Design the inner half of a closed gearbox for a 1.1 kg racing car. Both axles use it: 6,000 a year. Datum: ground under the differential's axis; x away from the car's middle, z up, mm.

- Differential across the car at z 26: bearings 8 x 12 x 3.5, y ±8.4 to ±11.9; crown wheel Ø26.3.
- Pinion along x at z 26: bearings 5 x 8 x 2.5 from x −14.2 and −19 inward. Tooth force 42 N.
- Cover at x 0; its 2.6 screws at y ±13, z 14.
- Hinge-pin holder at x −16.4, same screw lines.
- Floor at z 9.5: Ø3 pegs at x −5, y ±7.5; 2.6 screws from below at x −12, y ±5.5.
- Deck at z 39.5: 3 mm screws, x −17.5, y ±9.2.
- Shock tower at x 0: Ø4.4 spigots 1 long and 2.2 screws, y ±15.5, z 49.5.

Keep grease in and dust out.

Two shafts must cross accurately in a box that five neighbours screw to, so one moulding carries every seat. Glass-filled nylon is stiff enough for the 42 N tooth force and takes tapping screws directly.

The tool opens along the pinion, so the inside and the pinion's seats lie in the line of draw. Slides form the foot and the tops of the two deck columns. Walls are 2.2 thick, and the floor leaves the crown wheel about 1.2.

One of the pinion's bearings sits in the end wall, the other in a nose of 11 diameter behind it. A 7 mm bore between their seats leaves a shoulder, and each bearing goes in from its own side. The seats are 0.04 under the bearings' size, because nylon gives. The differential's bearings lie in half seats, closed by the cover, with a shoulder outside each. A 3 mm thick flange above the box takes the tower's screws, with sockets for its spigots.

The part in CadQuery (millimetres):

```python
"""Gear housing."""

import math
import cadquery as cq

DRAFT = 0.7
SIDES = (1, -1)  # left, right
PILOT = 2.05
SMALL_CLEAR = 2.3
PLAY = 0.2
LEAD = 0.3  # lead-in chamfers
UNDER = 7
FLOOR = 9.5
DECK = 39.5
SMALL_BEARING, LARGE_BEARING = (5, 8, 2.5), (8, 12, 3.5)  # MR85 and MR128
SMALL_SEAT = SMALL_BEARING[1] - 0.04
DIFF_Z = 26
BOX_HALF = 13
BOX_TOP = 45.5
BOX_WALL = 2.2
BOX_IN = -16.4
BOX_NOSE = -21.5
COLUMN = (-17.5, 9.2)
FOOT_IN = -12
FOOT_Y = 5.5
DOWEL, DOWEL_D = (-5, 7.5), 3  # two pegs of the floor place each housing
COLUMN_PILOT = (2.7, 2.42)  # for a 3 mm screw: at the mouth and at the floor
PINION_BEARINGS = (14.2, 19)
HOLDER_SCREW_Y = 13
FLANGE_T = 3
TOWER_SCREW = (15.5, 49.5)
SPIGOT_D, SPIGOT_LONG, FOOT_DEEP = 4.4, 1, 6.05
CASE_HUB = 11.9
HINGE_Z = 14


def rod(d, start, end, tip=None):
    """A round bar from start to end, conical if the diameter at its tip is given."""
    start = cq.Vector(*start)
    way = cq.Vector(*end) - start
    if tip is None:
        return cq.Solid.makeCylinder(d / 2, way.Length, start, way)
    return cq.Solid.makeCone(d / 2, tip / 2, way.Length, start, way)


def peg(d, start, end):
    return rod(d, start, end, d - 2 * math.tan(math.radians(DRAFT)) * math.dist(start, end))


def plan(half):
    """The box seen from above, narrowing away from the parting plane."""
    far = half - abs(BOX_IN) * math.tan(math.radians(DRAFT))
    return (
        cq.Workplane("XY", origin=(0, 0, UNDER))
        .polyline([(0, half), (BOX_IN, far), (BOX_IN, -far), (0, -half)])
        .close()
        .extrude(BOX_TOP + 1 - UNDER)
    )


(x, y), low, inner = COLUMN, FLOOR + BOX_WALL, -PINION_BEARINGS[0]

# walls
housing = (
    cq.Workplane("XZ", origin=(0, BOX_HALF + 2, 0))
    .polyline([(0, FLOOR), (0, BOX_TOP), (-11, BOX_TOP - 0.2), (-13.6, DECK), (BOX_IN, DECK), (BOX_IN, FLOOR)])
    .close()
    .extrude(2 * (BOX_HALF + 2))
    .edges(cq.selectors.NearestToPointSelector((-11, 0, BOX_TOP - 0.2)))
    .fillet(3)
    .intersect(plan(BOX_HALF))
)

# half seats for the differential, and bosses for the pin holders' screws
seat = (
    cq.Workplane("YZ", origin=(0, 0, DIFF_Z))
    .polyline([(11, 0), (11, -8), (14.1, -8), (14.3, 0)])
    .close()
    .revolve(180, (0, 0, 0), (1, 0, 0))
)
housing = housing.union(seat).union(seat.mirror("XZ"))
for s in SIDES:
    housing = housing.union(peg(5.8, (0, s * HOLDER_SCREW_Y, HINGE_Z), (BOX_IN, s * HOLDER_SCREW_Y, HINGE_Z)))

# room inside, around the blocks that carry the differential's bearings
blocks = (
    cq.Workplane("YZ", origin=(BOX_IN, 0, DIFF_Z))
    .placeSketch(
        cq.Sketch().push([(s * 11.3, 0) for s in SIDES]).rect(5.4, 2 * 7.8).reset().vertices().fillet(1)
    )
    .extrude(-BOX_IN, taper=DRAFT)
)
inside = (
    cq.Workplane("XZ", origin=(0, BOX_HALF, 0))
    .polyline([
        (0, low),
        (0, BOX_TOP - BOX_WALL),
        (-9.5, BOX_TOP - BOX_WALL - 0.2),
        (-12.1, DECK - 2),
        (inner, DECK - 2.2),
        (inner, low + 0.2),
    ])
    .close()
    .extrude(2 * BOX_HALF)
    .edges(cq.selectors.NearestToPointSelector((-9.5, 0, BOX_TOP - BOX_WALL - 0.2)))
    .fillet(1.5)
    .intersect(plan(BOX_HALF - BOX_WALL))
    .cut(blocks)
)
housing = housing.cut(inside)

# bosses for the floor's screws
wall, tip = BOX_IN + 1, FOOT_IN + 2.5
feet = (
    cq.Workplane("XY", origin=(0, 0, FLOOR + 1))
    .placeSketch(
        cq.Sketch()
        .push([(0, s * FOOT_Y) for s in SIDES])
        .polygon([(wall, -2.6), (tip, -2.5), (tip, 2.5), (wall, 2.6), (wall, -2.6)])
        .reset()
        .vertices(">X")
        .fillet(2.2)
    )
    .extrude(5.8, taper=DRAFT)
)
housing = housing.union(feet)
for s in SIDES:
    housing = housing.cut(rod(PILOT, (FOOT_IN, s * FOOT_Y, FLOOR), (FOOT_IN, s * FOOT_Y, FLOOR + FOOT_DEEP)))
    for mouth in (0, BOX_IN):
        housing = housing.cut(
            rod(PILOT + 0.15, (mouth, s * HOLDER_SCREW_Y, HINGE_Z), (BOX_IN / 2, s * HOLDER_SCREW_Y, HINGE_Z), PILOT - 0.05)
        )
housing = housing.cut(rod(LARGE_BEARING[1], (0, -CASE_HUB - 0.1, DIFF_Z), (0, CASE_HUB + 0.1, DIFF_Z)))
housing = housing.cut(rod(10.4, (0, -15, DIFF_Z), (0, 15, DIFF_Z)))

# pinion nose, and the rib between the columns
housing = housing.union(peg(11, (BOX_IN, 0, DIFF_Z), (BOX_NOSE, 0, DIFF_Z)))
housing = housing.union(cq.Workplane("YZ", origin=(BOX_IN, 0, DIFF_Z)).rect(2 * y, 3).extrude(-2.8))

# flange for the tower
flange = (
    cq.Workplane(cq.Plane((0, 0, TOWER_SCREW[1]), (0, -1, 0), (-1, 0, 0)))
    .placeSketch(cq.Sketch().rect(2 * (TOWER_SCREW[0] + 3.4), 2 * 3.4).vertices().fillet(2.5))
    .extrude(FLANGE_T, taper=DRAFT)
)
housing = housing.union(flange)
housing = housing.union(
    cq.Workplane("XY").box(FLANGE_T, 2 * BOX_HALF - 1, 2).translate((-FLANGE_T / 2, 0, BOX_TOP))
)

for s in SIDES:
    column = (
        cq.Workplane("XY", origin=(0, s * y, 23))
        .polyline([(BOX_IN, -2.85), (BOX_IN, 2.85), (x - 2.8, 2.8), (x - 2.8, -2.8)])
        .close()
        .extrude(DECK - 23)
        .edges("|Z and <X")
        .fillet(2.6)
    )
    screw_y, screw_z = s * TOWER_SCREW[0], TOWER_SCREW[1]
    housing = (
        housing.union(column)
        .cut(rod(COLUMN_PILOT[0], (x, s * y, DECK), (x, s * y, 24.4), COLUMN_PILOT[1]))
        .cut(rod(DOWEL_D + 0.1, (DOWEL[0], s * DOWEL[1], FLOOR), (DOWEL[0], s * DOWEL[1], low + 0.3)))
        .cut(rod(SMALL_CLEAR, (0, screw_y, screw_z), (-FLANGE_T, screw_y, screw_z)))
        .cut(peg(SPIGOT_D + PLAY, (0, screw_y, screw_z), (-SPIGOT_LONG, screw_y, screw_z)))
    )

# pinion shaft and its bearings
housing = housing.cut(rod(7, (-13, 0, DIFF_Z), (BOX_NOSE, 0, DIFF_Z)))
for start in PINION_BEARINGS:
    housing = housing.cut(rod(SMALL_SEAT, (-start, 0, DIFF_Z), (-start - SMALL_BEARING[2], 0, DIFF_Z)))
for mouth, inward in ((inner, -1), (BOX_NOSE, 1)):
    housing = housing.cut(
        rod(SMALL_SEAT + 2 * LEAD, (mouth, 0, DIFF_Z), (mouth + inward * LEAD, 0, DIFF_Z), SMALL_SEAT)
    )

result = housing
```
